- Pivot pin at one side of a camera lift's arm; each end of the arm has two, facing each other. 600 a year.
- Datum: the arm's middle plane, distances outward.
- Arm (aluminium): side face at 13.4 mm, an 8 mm bore down to 11.4 mm, then an M6 thread. The opposite pin comes from the other side, so stay 3 mm off the middle.
- Lug: from 14.5 to 19.5 mm, with a plain bush, bore 8 mm, 5.5 mm long, from 13.5 to 19 mm. The lug needs 0.2 mm of side play outside.
- Load: up to 400 N across the pin; slow swings of 56°.
- Fitted from outside with a plain screwdriver, in place, after arm and lug are together.
- Sewage and grit.

The pin must be tight in the arm and free in the lug, or the swinging would unscrew it. That makes it a shoulder screw, turned from stainless 303.

Its journal is 7.96 mm in diameter and 8.3 mm long. It bottoms in the arm's bore at 11.4 mm, and so puts the head's underside at 19.7 mm: the 0.2 mm of play, however hard the screw is tightened. The last 2 mm of journal sit in the arm's bore, which takes the side load off the thread. The load acts 4.85 mm out from the shoulder, which seats out to a radius of 3.78 mm inside its 0.2 mm chamfer, so the screw must hold 400 × 4.85 / 3.78 = 513 N to keep it seated, or 31 MPa in the neck below it.

A relief of 4.6 × 1.6 mm under the shoulder lets it seat flat. The thread then ends 3.6 mm from the arm's middle. The head, 15 mm in diameter and 3 mm high, covers the bush and has a 1.5 mm slot.

The part in CadQuery (millimetres):

```python
"""Arm pin. A shoulder screw: it is tight in the arm, and turns in the lug's bush.

z = 0 is the underside of the head, 19.7 mm from the arm's middle plane; z points outward.
"""

import cadquery as cq

SLIP = 0.04
SPINE_HALF = 14.5
LIFT_PLATE_T = 5
PIVOT_HEAD = (15, 3)
PIVOT_SLOT = (1.5, 1.5)
PIVOT_PLAY = 0.2
ARM_BUSH = (8, 10, 5.5, 15)
PIN_SUNK, PIN_RELIEF, PIN_L = 2, (4.6, 1.6), 16.1  # shoulder screws of the arm
ARM_HALF = 13.4
NECK_HALF = SPINE_HALF + LIFT_PLATE_T

PIN_SHOULDER = NECK_HALF + PIVOT_PLAY - ARM_HALF + PIN_SUNK

journal, neck, run_out = ARM_BUSH[0] - SLIP, PIN_RELIEF[0], -PIN_SHOULDER - PIN_RELIEF[1]

# head, journal, relief and thread, from the top down
pin = (
    cq.Workplane("XY")
    .circle(PIVOT_HEAD[0] / 2)
    .extrude(PIVOT_HEAD[1])
    .faces(">Z").edges().chamfer(0.6)
    .faces("<Z").workplane()
    .circle(journal / 2)
    .extrude(PIN_SHOULDER)
    .faces("<Z").edges().chamfer(0.2)
    .faces("<Z").workplane()
    .circle(neck / 2)
    .extrude(PIN_RELIEF[1])
    .faces("<Z").workplane()
    .circle(6 / 2)
    .extrude(PIN_L + run_out)
    .faces("<Z").edges().chamfer(0.7)
)

driver_slot = (
    cq.Workplane("XY")
    .box(PIVOT_HEAD[0] + 2, *PIVOT_SLOT, centered=(True, True, False))
    .translate((0, 0, PIVOT_HEAD[1] - PIVOT_SLOT[1]))
)

result = pin.cut(driver_slot)
```
